This shell holds a robot's shoulder drive and carries the next link at right angles. Heights run along the drive's axis from the output end, which turns 1 mm from its neighbour. The drive is 108 mm across up to 28 mm; behind that it is 90 mm across. Its face at 28 mm looks to the rear and has twelve 4.5 mm holes on a 100 mm circle, which lead to M4 threads that start at 19 mm. On the same circle, opposite the side opening, a 3 mm dowel stands 2 mm out of that face. The side opening's axis is at 62 mm, its mouth 74 mm out. It takes a 100 mm spigot, stepped to 99 mm and 17 mm deep, with sixteen radial M4 threads 6 mm in and a 3 mm end dowel on a 91 mm circle. A band of 1 mm sheet on 1 mm of silicone covers these screws over the outer 12 mm, flush at 112 mm across, and is held by two opposite M2.5 screws. A cover with a 120 mm rim and a foam seal closes the rear on a plane that crosses the axis at 96 mm and rises 22° toward the side opening. Wires pass between the openings. Peaks are 217 N m in twist and in bending; hose jets are normal. 1,000 a year.

Two crossing tubes, blended and hollow, call for a casting, and 1,000 a year pays for a steel die. A356 is gravity die cast over one core that runs out through all three openings, then milled at those ends and painted.

The barrel is 120 mm with a 5 mm wall. It narrows to 114 mm at the output end, which leaves 3 mm round the 108 mm bore. A ledge 7 mm thick stops the drive, and twelve screws pass it from the rear, each taking 217 / 0.05 / 12 = 362 N at the peak. Their heads sit in a machined recess.

The side sleeve has sixteen countersunk holes. Its bore steps from 100 to 99 mm below them, so a seal on the spigot's end goes in without scraping the hole edges. A web behind the sleeve takes the dowel. At the rear, a machined lip 3.6 mm high locates the foam and gives the cover a hard stop.

The part in build123d (millimetres):

```python
"""Shoulder housing."""

import math
from functools import cache
from build123d import *

EFFICIENCY = 0.8  # of a strain wave gear
PITCH = {2: 0.4, 2.5: 0.45, 3: 0.5, 4: 0.7, 5: 0.8, 6: 1, 8: 1.25, 12: 1.75}
CLEAR = {2: 2.4, 2.5: 2.9, 3: 3.4, 4: 4.5, 5: 5.5, 6: 6.6, 8: 9}
SUNK_HEAD = 2.24  # ISO 10642 head, in thread diameters
SINK = 0.3  # a countersunk head lies this far under a round face
LEAD = 0.5  # lead-in chamfer
DOWEL = 3
DOWEL_DEPTH = 5
DOWEL_HOLE, DOWEL_HOLE_DEPTH = 3.1, 4  # takes its free end
WALL = 5  # cast joint housings
NOSE = 32  # length over which a barrel narrows to its output end
BLEND = 10  # between neck and barrel
SLANT = 22  # of the cap's seam and end face
SLOPE = math.tan(math.radians(SLANT))
STRETCH = 1 / math.cos(math.radians(SLANT))
CAP_WALL = 2.2
LIP_HEIGHT, LIP_INSET, LIP_SHIFT, LIP_EASE = 3.6, 2.9, 1.15, 0.1  # locates the gasket, and stops the cap
RIBS, RIB, RIB_DRAFT = 8, 1, 0.5  # on which a cap lands on the lip
GASKET_GAP = 2
LEDGE, LEDGE_RECESS = 7, 2  # carries the drive; machined seat of its screws' heads
BAND = 1  # sheet of the bands
BAND_SEAL_GAP = 1
BAND_ANGLES = (90, 270)
SPIGOT_TAIL = 5  # beyond the band, with the inner O-ring
MOUTH_GROOVE = -1.8  # the outer O-ring, which keeps the screws and the fit dry
GROOVE_WIDTH = 2
GROOVE_DEPTH = 1.2
GROOVE_START = 1
SEAL_STEP, STEP_LEAD = 1, 30  # a spigot's tail is smaller by this, so that its O-ring passes the sleeve's holes untouched; angle of the step
STEP_LENGTH = SEAL_STEP / 2 / math.tan(math.radians(STEP_LEAD))
THREAD_FLOOR = 4  # a spigot's wall behind its threads: their holes are blind, so that none passes the O-ring
WEB, WEB_REACH, WEB_ANGLE = 9, 8, 270  # cast behind a sleeve's floor, it takes the spigot's dowel
STOP = 3  # shoulder behind a spigot's seat
POST_RADIUS, POST_ANGLES = 16.5, (60, 180, 300)  # posts that carry a cap
POST_STEP = 10  # the posts on the neck's side are longer by this
POST_GAP = 1.2  # the cap stays clear of its posts, so that their height doesn't count in the gasket's squeeze
WELL, WELL_MOUTH, WELL_FLOOR, WELL_HOLE, WELL_WALL = 6.4, 8.5, 2, 4.5, 1.5  # for the cap's springs and screws
SHOULDER_SCREW = (4, 10)
SPRING_FITTED = SHOULDER_SCREW[1] - POST_GAP - WELL_FLOOR
CAP_LIFT = 0.4  # a cap that is knocked stops on its screws' heads before the gasket opens
WELL_STEP = SPRING_FITTED - CAP_LIFT
ROOT_RADIUS = 0.8  # inside corners of the mouldings
DRAFT = 1


class Coupling:
    """A spigot in a sleeve, clocked by a dowel in its end and held by radial screws, which lie between two O-rings and under a sealed band.
    The sleeve's mouth is at z = 0, the sleeve below."""

    def __init__(self, d, spigot, width, m, screw, count):
        self.d, self.spigot, self.width, self.m, self.screw = d, spigot, width, m, screw
        self.angles = [(k + 0.5) * 360 / count for k in range(count)]
        self.tail, self.step = spigot - SEAL_STEP, width - 1
        self.band = d - 2 * BAND
        self.sleeve = self.band - 2 * BAND_SEAL_GAP
        self.depth = width + SPIGOT_TAIL
        self.groove = -width - GROOVE_START - GROOVE_WIDTH / 2
        wall = (self.sleeve - spigot) / 2
        self.thread = math.ceil(2 * (screw + SINK - wall + 1.5 * PITCH[m])) / 2
        self.rim, self.pin_circle = self.thread + THREAD_FLOOR, spigot - 3 * DOWEL
        self.hole, self.countersink = m + 0.2, SUNK_HEAD * m + 2 * SINK


SHOULDER_COUPLING = Coupling(d=112, spigot=100, width=12, m=4, screw=10, count=16)
CARRIER_FLANGE, CARRIER_WALL = 4, 13
CARRIER_PIN_ANGLE = 180
CAM_NUT = 5
RELIEF_UNDER = 0.8
SHIELD_SPIGOT = 3
SHIELD = 7
NOTCH_ANGLE = -20
RING, READER, ENCODER_GAP = 3.5, 2, 0.5
PLATE, BOARD_LIFT, BOARD = 3, 3, 1.6
FRICTION_SHIM = 0.1  # under the cup


class Rear:
    """What lies behind the gear, for one motor diameter."""

    def __init__(self, name, **sizes):
        self.name = name
        self.__dict__.update(sizes)
        self.tube_bore, self.tube_tail, self.shaft_bore = self.tube - 3, self.tube - 1, self.tube + 1
        self.nose, self.flats, self.ring_seat = self.journal - 1, self.journal - 2.5, self.journal - 3
        self.bush, self.hub = self.tube_tail + 2, self.tube + 1
        self.circle, self.register = (self.stator + self.d) / 2, self.stator + 0.5
        self.nut, self.tube_head, self.liner = self.nose + 8, self.hub + 4, self.hub + 1


ARM_REAR = Rear("Arm", d=82, stator=70, stator_bore=51, rotor_bore=40, winding=5, rim=2, journal=25, ball=37, bearing=6805, seal=32, tube=19,
                brake=68, brake_length=14, brake_circle=60, brake_screw=14, brake_grams=(255, 32), ring=44, standoff=25, board=84, grip=3.3, v_ring=(4, 6), wire="AWG18", lift=24,
                sockets={"tube power": (-3, 22), "neck power": (28, 0), "motor": (15, -25), "tube data": (16, 0), "neck data": (10, 32),
                         "encoder": (-18, 28), "brake": (-27, -12), "thermistor": (27, -19), "light": (-25, -1)},
                leads={"motor": NOTCH_ANGLE, "thermistor": NOTCH_ANGLE, "brake": 250, "encoder": 112},
                cuts={"tube power": 36, "neck power": 85, "motor": 115, "tube data": 39, "neck data": 67, "encoder": 58, "brake": 72, "thermistor": 85})


class Drive:
    """One size of joint: gear, output bearing and motor, and the heights at which its parts lie.
    torque: the motor's, without end; mean and peak: what the gear bears on average and at each start and stop."""

    def __init__(self, name, rear, coupling, **sizes):
        self.name, self.rear, self.coupling = name, rear, coupling
        self.__dict__.update(sizes)
        self.rated = math.floor(min(self.torque * self.ratio * EFFICIENCY, self.mean))
        self.pilot = self.race + 7
        self.gear_circle, self.angles = self.pilot + 6, [(k + 0.5) * 360 / self.count for k in range(self.count)]
        self.track = coupling.spigot + SEAL_STEP
        self.ring_front = self.ring_back - self.ring_width
        self.shaft_front, self.cam_seat = self.ring_front - CAM_NUT, self.ring_front + RELIEF_UNDER
        self.ledge = self.ring_front + CARRIER_FLANGE
        self.head_seat = self.ledge + LEDGE
        self.cup_face = self.ring_back - self.cup
        self.cup_seat = self.cup_face - FRICTION_SHIM
        self.pin, self.pin_depth = self.boss_pin[0], 1.5 * self.boss_pin[0]
        self.wall = self.ring_back + CARRIER_WALL
        self.stack_front = self.wall + 1 + rear.winding
        self.stack_back = self.stack_front + self.stack
        self.end = self.stack_back + rear.winding + 1 + SHIELD_SPIGOT
        self.shield = self.end + SHIELD
        self.brake_back = self.shield + rear.brake_length
        self.motor_ring = self.brake_back + ENCODER_GAP
        self.reader_back = self.motor_ring + RING + ENCODER_GAP + READER
        self.output_ring = self.reader_back + ENCODER_GAP
        self.plate = self.shield + rear.standoff
        self.board = self.plate + PLATE + BOARD_LIFT
        self.board_top = self.board + BOARD


SHOULDER = Drive("Shoulder", ARM_REAR, SHOULDER_COUPLING, frame=25, ratio=120, mean=140, peak=217, teeth=63.5, cup=32, boss=40, boss_circle=30, boss_m=5, boss_screw=16, boss_pin=(4, 10),
                 ring=85, ring_width=10, ring_back=34, m=4, count=12, body=90, dish=-11,
                 bearing=108, bearing_bore=68, race=84, bearing_back=19, outer_circle=100, outer_screw=25, inner_circle=76, inner_m=4,
                 stack=21, torque=1.45, amps=9.5, brake_torque=1.8, gear_grams=(397, 84, 126), motor_grams=(303, 127), bearing_grams=(330, 230))


class Cap:
    """Rows (height over the seam, x of the centre, radius) and the radius of the end's edge."""

    def __init__(self, name, rows, edge):
        self.name, self.rows, self.edge = name, rows, edge
        self.r, self.rise = rows[0][2], rows[-1][0]


CAP_FOOT = GASKET_GAP * STRETCH
SHOULDER_CAP = Cap("Shoulder", ((CAP_FOOT, 0, 60), (30, -5, 53), (60, -13, 42)), 12)


class Housing:
    """A barrel along z with a neck along +x. axis: z of the neck; neck: x at which its band starts; seam: z of the cap's seam on the barrel's axis."""

    def __init__(self, name, drive, cap, coupling, nose, axis, neck, root, seam, post):
        self.name, self.drive, self.cap, self.coupling = name, drive, cap, coupling
        self.nose, self.axis, self.neck, self.root, self.seam, self.post = nose, axis, neck, root, seam, post
        self.r = cap.r
        self.mouth = neck + coupling.width
        self.neck_plane = Plane((self.mouth, 0, axis), x_dir=(0, 0, 1), z_dir=(1, 0, 0))
        self.seam_plane = Plane(Pos(0, 0, seam) * Rot(0, -SLANT, 0))


SHOULDER_HOUSING = Housing("Shoulder housing", SHOULDER, SHOULDER_CAP, SHOULDER_COUPLING, nose=114, axis=62, neck=62, root=115, seam=96, post=8)
ABOVE, BELOW = (Align.CENTER, Align.CENTER, Align.MIN), (Align.CENTER, Align.CENTER, Align.MAX)


def outline(*corners):
    """Half section (r, z) of a round piece from its corners (diameter, z) or (diameter, z, chamfer)."""
    spots, points = [Vector(c[0] / 2, c[1]) for c in corners], []
    for k, (corner, spot) in enumerate(zip(corners, spots)):
        ends = [spot + (other - spot).normalized() * corner[2] for other in (spots[k - 1], spots[(k + 1) % len(spots)])] if len(corner) > 2 else [spot]
        points += [(p.X, p.Y) for p in ends if (p.X, p.Y) not in points]
    return points


def turned(points, mode=Mode.ADD, blends=()):
    """Revolves a half section about z. blends: (diameter, z, radius) of the corners that are rounded."""
    with BuildSketch(Plane.XZ) as section:
        Polygon(*points, align=None)
        for d, z, radius in blends:
            fillet(section.vertices().sort_by_distance((d / 2, z, 0))[0], radius)
    return revolve(section.sketch, axis=Axis.Z, mode=mode)


def ring(outside, inside, start, end, mode=Mode.ADD):
    return turned(outline((inside, start), (outside, start), (outside, end), (inside, end)), mode)


def bore(d, depth):
    """A flat-bottomed hole, down from the current locations."""
    Cylinder(d / 2, depth, align=BELOW, mode=Mode.SUBTRACT)


def drill_depth(m, thread):
    return thread + 2 * PITCH[m]


def tapped(m, thread):
    """A blind thread with its core hole."""
    bore(m, thread)
    bore(m - PITCH[m], drill_depth(m, thread))


def reamed(d, depth):
    """A blind dowel hole with its pilot hole."""
    bore(d, depth)
    bore(d - 0.2, depth + 0.5)


def spaced(count, first=0):
    return [first + k * 360 / count for k in range(count)]


def radial(d, z, angles):
    """Places on a cylinder, each with its z pointing outward."""
    return [Rot(0, 0, a) * Pos(d / 2, 0, z) * Rot(0, 90, 0) for a in angles]


def circle(d, z, angles):
    return [Rot(0, 0, a) * Pos(d / 2, 0, z) for a in angles]


FLIP = Rot(180, 0, 0)


def under(d, z, angles):
    """A bolt circle that is worked from below."""
    return [place * FLIP for place in circle(d, z, angles)]


def coupling_pin(c):
    """Where the dowel passes a sleeve's floor."""
    return circle(c.pin_circle, -c.depth, [WEB_ANGLE])[0]


def web(c, stock=0):
    """A segment across a sleeve's throat."""
    with BuildPart() as segment:
        with Locations(Pos(0, 0, -c.depth - WEB)):
            Cylinder(c.spigot / 2 + 1, WEB + stock, align=ABOVE)
        split(bisect_by=Plane(radial(c.spigot - 2 * WEB_REACH, 0, [WEB_ANGLE])[0]))
    return segment.part


def sleeve(c, at):
    """Machines the female half of a coupling: band seat, bore, countersunk holes, dowel hole and the band's threads."""
    with Locations(at):
        add(sleeve_cut(c), mode=Mode.SUBTRACT)
    wall = (c.sleeve - c.spigot) / 2 + 1
    with BuildPart() as hole:
        turned(outline((0, -wall), (c.hole, -wall), (c.hole, (c.hole - c.countersink) / 2), (c.countersink + 1, 0.5), (0, 0.5)))
    with Locations(*[at * p for p in radial(c.sleeve, -c.width / 2, c.angles)]):
        add(hole.part, mode=Mode.SUBTRACT)
    with Locations(at * coupling_pin(c)):
        bore(DOWEL_HOLE, DOWEL_HOLE_DEPTH)
    with Locations(*[at * p for p in radial(c.sleeve, -c.width / 2, BAND_ANGLES)]):
        bore(2.5, wall)


@cache
def sleeve_cut(c):
    with BuildPart() as cut:
        ring(c.d + 16, c.sleeve, -c.width, 1)
        turned(outline((0, -c.depth), *seat_corners(c), (c.spigot, -LEAD), (c.spigot + 2 * LEAD, 0), (0, 0)))
    return cut.part


def seat_corners(c, mouth=0, up=1):
    """A sleeve's stepped bore, from its floor toward its mouth."""
    return [(d, mouth - up * deep) for d, deep in ((c.tail, c.depth), (c.tail, c.step + STEP_LENGTH), (c.spigot, c.step))]


def o_ring_bore(c):
    return c.tail - 2 * GROOVE_DEPTH


def grooves(c):
    """Root diameter and height of a spigot's outer and inner O-ring groove."""
    return (c.spigot - 2 * GROOVE_DEPTH, MOUTH_GROOVE), (o_ring_bore(c), c.groove)


def spigot(c, at):
    """Machines the male half of a coupling: O-ring grooves, radial threads and dowel hole."""
    for root, z in grooves(c):
        with BuildPart() as groove:
            ring(c.spigot + 1, root, z - GROOVE_WIDTH / 2, z + GROOVE_WIDTH / 2)
        with Locations(at):
            add(groove.part, mode=Mode.SUBTRACT)
    with Locations(*[at * p for p in radial(c.spigot, -c.width / 2, c.angles)]):
        tapped(c.m, c.thread)
    with Locations(at * coupling_pin(c) * FLIP):
        reamed(DOWEL, DOWEL_DEPTH)


def slant_plane(height, x=0):
    """A plane parallel to a cap's seam, at that height over it."""
    return Plane(Pos(x, 0, height + x * SLOPE) * Rot(0, -SLANT, 0))


def slanted(rows, edge=0):
    """A body lofted through slanted sections that look round along z; edge rounds its end."""
    with BuildPart() as body:
        for height, x, r in rows:
            with BuildSketch(slant_plane(height, x)):
                Ellipse(r * STRETCH, r)
        loft()
        if edge:
            fillet(body.faces().filter_by(GeomType.PLANE).sort_by(Axis.Z)[-1].edges(), edge)
    return body.part


def inset(rows, wall, floor=0):
    """The rows of the room inside a slanted body, under an end wall of that thickness."""
    (h0, x0, r0), (h1, x1, r1) = rows[-2:]
    back = floor * STRETCH / (h1 - h0)
    return [(h, x, r - wall) for h, x, r in (*rows[:-1], (h1 - floor * STRETCH, x1 + (x0 - x1) * back, r1 + (r0 - r1) * back))]


@cache
def housing_skin(h):
    """Barrel and neck, blended, and longer than the finished housing at all three ends."""
    c, far = h.coupling, h.seam + h.r
    with BuildPart() as skin:
        with BuildSketch(Plane.XZ.rotated((0, 0, 180))):
            with BuildLine():
                nose = TangentArc((h.r, NOSE), (h.nose / 2, 0), tangent=(0, -1))
                tip = nose @ 1 + (nose % 1) * 12
                Polyline(nose @ 1, tip, (0, tip.Y), (0, far), (h.r, far), (h.r, NOSE))
            make_face()
        revolve(axis=Axis.Z)
        with Locations(h.neck_plane.offset(-h.mouth)):
            reach = h.mouth + 6
            Cone(h.root / 2, (h.root + (c.d - h.root) * reach / h.neck) / 2, reach, align=ABOVE)
        fillet(skin.edges().filter_by(GeomType.BSPLINE), BLEND)
    return skin.part


@cache
def housing_room(h, stock=0):
    """What the core leaves open, with stock on the bores that are machined; it runs out through all three ends."""
    s, c, out, shelf = h.drive, h.coupling, 30, h.drive.head_seat + LEDGE_RECESS
    with BuildPart() as branch:
        wide = min(h.root, c.d) - 2 * WALL
        seat = c.spigot - 2 * STOP
        turned(outline((0, -h.mouth), (wide, -h.mouth), (wide, -c.depth - 9), (seat, -c.depth - 4), (seat, out), (0, out)))
        add(web(c, 1 + stock), mode=Mode.SUBTRACT)
    with BuildPart() as room:
        with Locations(h.neck_plane):
            add(branch.part)
        Cylinder(h.r - 1.5, shelf, align=ABOVE, mode=Mode.SUBTRACT)
        seat, throat, inside, far = s.bearing - 2 * stock, s.body + 2 - 2 * stock, 2 * (h.r - WALL), h.seam + h.r
        turned(outline((0, -out), (seat, -out), (seat, s.ledge - stock, stock), (throat, s.ledge - stock), (throat, shelf),
                       (inside, shelf, 2), (inside, far), (0, far)))
    return room.part


def lip_axes(r):
    """Half axes of the lip that locates the cap."""
    return (r - LIP_INSET) * STRETCH - LIP_EASE, r - LIP_INSET


def posts(h):
    """(x, y, length, height of the cap's boss over the seam's centre) of each post that carries the cap."""
    spots = [(POST_RADIUS * math.cos(math.radians(a)), POST_RADIUS * math.sin(math.radians(a))) for a in POST_ANGLES]
    return [(x, y, length, h.drive.board_top + length + POST_GAP - h.seam) for x, y in spots for length in [h.post + POST_STEP * (x > 0)]]


def drafted(d, length, mode=Mode.ADD):
    """A cone that widens upward from the current locations."""
    Cone(d / 2, d / 2 + length * math.tan(math.radians(DRAFT)), length, align=ABOVE, mode=mode)


def cap_bosses(h, rise):
    with BuildPart() as bosses:
        for d, start in ((WELL, 0), (WELL_MOUTH, WELL_STEP)):
            with Locations(*[(x, y, top + start) for x, y, _, top in posts(h)]):
                drafted(d + 2 * WELL_WALL, 20)
        split(bisect_by=slant_plane(rise - 1.5), keep=Keep.BOTTOM)
    return bosses.part


def cap_wells(h):
    with BuildPart() as wells:
        with Locations(*[(x, y, top + WELL_FLOOR) for x, y, _, top in posts(h)]):
            drafted(WELL, 20)
            with Locations((0, 0, WELL_STEP)):
                drafted(WELL_MOUTH, 20)
            Cylinder(WELL_HOLE / 2, WELL_FLOOR, align=BELOW)
    return wells.part


def stop_ribs(r, lean=0):
    """They land on the housing's lip, and so set the gasket's squeeze. lean: of the mould's draw."""
    with BuildPart() as rib:
        with BuildSketch(Plane.XY.offset(-LIP_HEIGHT)):
            Rectangle(2 * WALL, RIB, align=(Align.MIN, Align.CENTER))
        extrude(amount=60, taper=-RIB_DRAFT)
    landing = LIP_HEIGHT * STRETCH
    with BuildPart() as ribs:
        for angle in spaced(RIBS, 180 / RIBS):
            foot = Vector(r - WALL - LEAD, 0).rotate(Axis.Z, angle)
            with Locations(Pos(foot.X, foot.Y, landing + foot.X * SLOPE) * Rot(0, -lean, 0) * Rot(0, 0, angle)):
                add(rib.part)
        split(bisect_by=slant_plane(landing))
    return ribs.part


def cap_room(h):
    with BuildPart() as room:
        add(slanted(inset(h.cap.rows, CAP_WALL, CAP_WALL), h.cap.edge - CAP_WALL))
        add(cap_bosses(h, h.cap.rise), mode=Mode.SUBTRACT)
        fillet([edge for face in room.faces() for wire in face.inner_wires() for edge in wire.edges()], ROOT_RADIUS)
        add(stop_ribs(h.r), mode=Mode.SUBTRACT)
    return room.part


def cap_skin(h):
    with BuildPart() as skin:
        add(slanted(h.cap.rows, h.cap.edge))
        add(cap_wells(h), mode=Mode.SUBTRACT)
    return skin.part


def cap(h):
    with BuildPart() as shell:
        add(cap_skin(h))
        add(cap_room(h), mode=Mode.SUBTRACT)
    return shell.part


h = SHOULDER_HOUSING

s = h.drive
with BuildPart() as case:
    add(housing_skin(h))
    split(bisect_by=Plane.XY, keep=Keep.TOP)
    split(bisect_by=h.neck_plane, keep=Keep.BOTTOM)
    split(bisect_by=h.seam_plane.offset(LIP_HEIGHT), keep=Keep.BOTTOM)
    add(housing_room(h), mode=Mode.SUBTRACT)
    with BuildSketch(h.seam_plane):  # gasket seat round the lip
        Circle(2 * h.r)
        with Locations((LIP_SHIFT, 0)):
            Ellipse(*lip_axes(h.r), mode=Mode.SUBTRACT)
    extrude(amount=LIP_HEIGHT + 1, mode=Mode.SUBTRACT)
    Cone(s.bearing / 2 + LEAD, s.bearing / 2 - LEAD, 2 * LEAD, align=ABOVE, mode=Mode.SUBTRACT)
    ring(s.bearing, s.body, s.head_seat, s.head_seat + 3 * LEDGE_RECESS, Mode.SUBTRACT)
    with Locations(*under(s.outer_circle, s.ledge, s.angles)):
        bore(CLEAR[s.m], LEDGE)
    with Locations(*under(s.outer_circle, s.ledge, [CARRIER_PIN_ANGLE])):
        bore(DOWEL_HOLE, LEDGE)
    sleeve(h.coupling, h.neck_plane.location)

result = case.part
```
